The battery door of a gutter robot is kept shut by a thumb slide, 40,000 a year. Take the end of the door's hook as zero, with lengths running back from there and depths running inward from the outer face of the latch's cover. The hook's outward face is 4.0 deep and 16.4 wide, and its stem ends 4.0 ahead of zero. The door's inner face lies over the hook, 2.0 deep at its edges and 2.15 along its middle, and the latch's cover begins 1.0 behind zero. The slide lies in a pocket 6.5 deep, under a cover 1.9 thick, between guide ribs 15.3 apart. It is worked through a window 11.9 wide, from 5.2 to 23.7.

A spring of 4 mm outside and 3.1 mm inside diameter pushes it forward from a seat at 33.3, on an axis 4.2 deep, with 3 N shut and 6.4 N open. The slide must free the hook within 3 mm of travel and snap over it when the door is pushed shut. The door's seal and the battery's spring contacts push outward on it with about 19 N. It gets wet and gritty.

Sliding wet in a plastic pocket calls for acetal, moulded in one piece. The bolt is 12 mm wide and overlaps the hook by 2.1 mm, so 3 mm of travel frees it with 0.9 to spare. Its front is bevelled, and the closing door pushes it back. With 19 N about 2 mm out on a section 12 × 1.7, the bending stress is 19 × 2 × 6 / (12 × 1.7²) = 7 MPa.

The thumb pad is 15.5 long in the 18.5 window, so the window's ends are the stops. Four ridges give grip. The body is 15 wide between the ribs, with 0.15 play a side, and a skirt reaches to the pocket's floor so that it can't tip. I core it out under the plate and the pad to keep the walls near 1.5 to 2 mm. A 2.8 mm spigot holds the spring.

The model, in build123d:

```python
"""Door latch, drawn where it sits in the robot when shut.

x points outward, and the cover's outer face is at x = 36.3. y runs back, and the end of the door's hook, the brief's zero, is at y = 234.3. The latch's middle is at z = 27.25.
"""

import math
from build123d import *

DRAFT = 0.6
PANEL_Z = (13.1, 41.4)
DOOR_END, LATCH_Y = 234.6, 235.1  # the door's free end, and a line 0.2 ahead of the latch's cover
DOOR_X = 36.3
DOOR_T = 2
LATCH_POCKET = (29.8, 226)
LATCH_PAD = (239.5, 255)
LATCH_SPRING_Y = (259, 267.6)
DOOR_HOOK = (30.9, 32.3)
PACK_Z = sum(PANEL_Z) / 2
ACROSS = {"x": (Plane.YZ, 1), "y": (Plane.XZ, -1), "z": (Plane.XY, 1)}  # sketch plane for each axis


def across(axis, at):
    """The sketch plane square to an axis; its coordinates are the other two axes, in their order."""
    plane, way = ACROSS[axis]
    return plane.offset(way * at)


def inset_corners(corners, inset):
    """Corners (u, v, radius) of an outline, moved inward."""
    points = [Vector(c[0], c[1]) for c in corners]
    hand = math.copysign(1, sum(a.cross(b).Z for a, b in zip(points, points[1:] + points[:1])))
    moved = []
    for k, corner in enumerate(corners):
        before, after = (points[k] - points[k - 1]).normalized(), (points[(k + 1) % len(points)] - points[k]).normalized()
        point = points[k] + Vector(0, 0, hand).cross(before + after) * (inset / (1 + before.dot(after)))
        radius = corner[2] if len(corner) > 2 else 0
        moved.append((point.X, point.Y, radius and max(radius - inset * math.copysign(1, hand * before.cross(after).Z), 0.2)))
    return moved


def outline(corners, inset=0):
    """A closed wire of lines and arcs through corners (u, v) or (u, v, radius)."""
    corners = inset_corners(corners, inset)
    points, ends, arcs = [Vector(u, v) for u, v, _ in corners], [], []
    for k, (_, _, radius) in enumerate(corners):
        back, on = (points[k - 1] - points[k]).normalized(), (points[(k + 1) % len(points)] - points[k]).normalized()
        half = math.acos(back.dot(on)) / 2
        ends.append([points[k] + way * (radius / math.tan(half)) for way in (back, on)])
        arcs.append([Edge.make_three_point_arc(ends[k][0], points[k] + (back + on).normalized() * (radius / math.sin(half) - radius), ends[k][1])] if radius else [])
    lines = [[Edge.make_line(a[1], b[0])] if (a[1] - b[0]).length > 1e-6 else [] for a, b in zip(ends, ends[1:] + ends[:1])]
    return Wire([edge for arc, line in zip(arcs, lines) for edge in arc + line])


def box_corners(u, v, r=0):
    (u0, u1), (v0, v1) = sorted(u), sorted(v)
    return [(u0, v0, r), (u1, v0, r), (u1, v1, r), (u0, v1, r)]


def span(middle, size):
    return middle - size / 2, middle + size / 2


class Prism(BasePartObject):
    """An outline extruded along an axis from root to tip, narrowing by the draft."""

    def __init__(self, axis, corners, root, tip, draft=DRAFT, inset=0, mode=Mode.ADD):
        taper = abs(tip - root) * math.tan(math.radians(draft))
        if draft:
            solid = Solid.make_loft([across(axis, root) * outline(corners, inset), across(axis, tip) * outline(corners, inset + taper)], ruled=True)
        else:
            solid = Solid.extrude(across(axis, root) * Face(outline(corners, inset)), across(axis, tip).origin - across(axis, root).origin)
        super().__init__(solid, mode=mode)


class Block(Prism):
    """A box between the given x, y and z, drafted along one axis from its first value to its second, with round corners."""

    def __init__(self, axis, x, y, z, r=0, draft=DRAFT, mode=Mode.ADD):
        sides = {"x": x, "y": y, "z": z}
        root, tip = sides.pop(axis)
        super().__init__(axis, box_corners(*sides.values(), r), root, tip, draft, mode=mode)


class Post(BasePartObject):
    """A round boss or core pin along an axis, of diameter d at its root."""

    def __init__(self, axis, at, d, root, tip, draft=DRAFT, mode=Mode.ADD):
        start, length = across(axis, root), abs(tip - root)
        plane = Plane(start.from_local_coords(at), z_dir=across(axis, tip).origin - start.origin)
        end_r = d / 2 - length * math.tan(math.radians(draft))
        super().__init__(Solid.make_cone(d / 2, end_r, length, plane) if draft else Solid.make_cylinder(d / 2, length, plane), mode=mode)


CUT = Mode.SUBTRACT
DOOR_INNER = DOOR_X - DOOR_T
HOOK_Y = (227.5, 230.3, DOOR_END - 0.3)  # the door's hook: its stem, and its end
LATCH_UNDER, LATCH_SPRING_X = DOOR_HOOK[1] + 0.05, (LATCH_POCKET[0] + DOOR_INNER + 0.1) / 2

under, top, bolt = LATCH_UNDER, DOOR_INNER, HOOK_Y[2] - 2.1
with BuildPart() as latch:
    Prism("z", [(under, bolt), (under + 0.3, bolt), (top - 0.25, bolt + 1.4), (top - 0.25, LATCH_Y + 1), (under, LATCH_Y + 1)], *span(PACK_Z, 12), draft=0)
    Block("x", (under, top), (LATCH_Y + 0.2, LATCH_SPRING_Y[0]), span(PACK_Z, 15), draft=0)
    Block("x", (under, LATCH_POCKET[0] + 0.15), (LATCH_Y + 0.2, LATCH_SPRING_Y[0]), span(PACK_Z, 15), draft=0)
    Block("x", (top, DOOR_X - 0.1), LATCH_PAD, span(PACK_Z, 11.5), r=2.2, draft=0)
    Block("x", (LATCH_POCKET[0], under), (LATCH_Y + 1.7, LATCH_SPRING_Y[0] - 1.5), span(PACK_Z, 12), draft=0, mode=CUT)
    Block("x", (under, top + 0.4), (LATCH_PAD[0] + 1.5, LATCH_PAD[1] - 1.5), span(PACK_Z, 8.5), r=1, draft=0, mode=CUT)
    Post("y", (LATCH_SPRING_X, PACK_Z), 2.8, LATCH_SPRING_Y[0], LATCH_SPRING_Y[0] + 2.5, draft=5)  # holds the spring
    for k in range(4):
        Block("x", (DOOR_X - 0.2, DOOR_X + 0.6), span(LATCH_PAD[0] + 2.8 + 3.3 * k, 1.8), span(PACK_Z, 9), draft=20)

result = latch.part
```
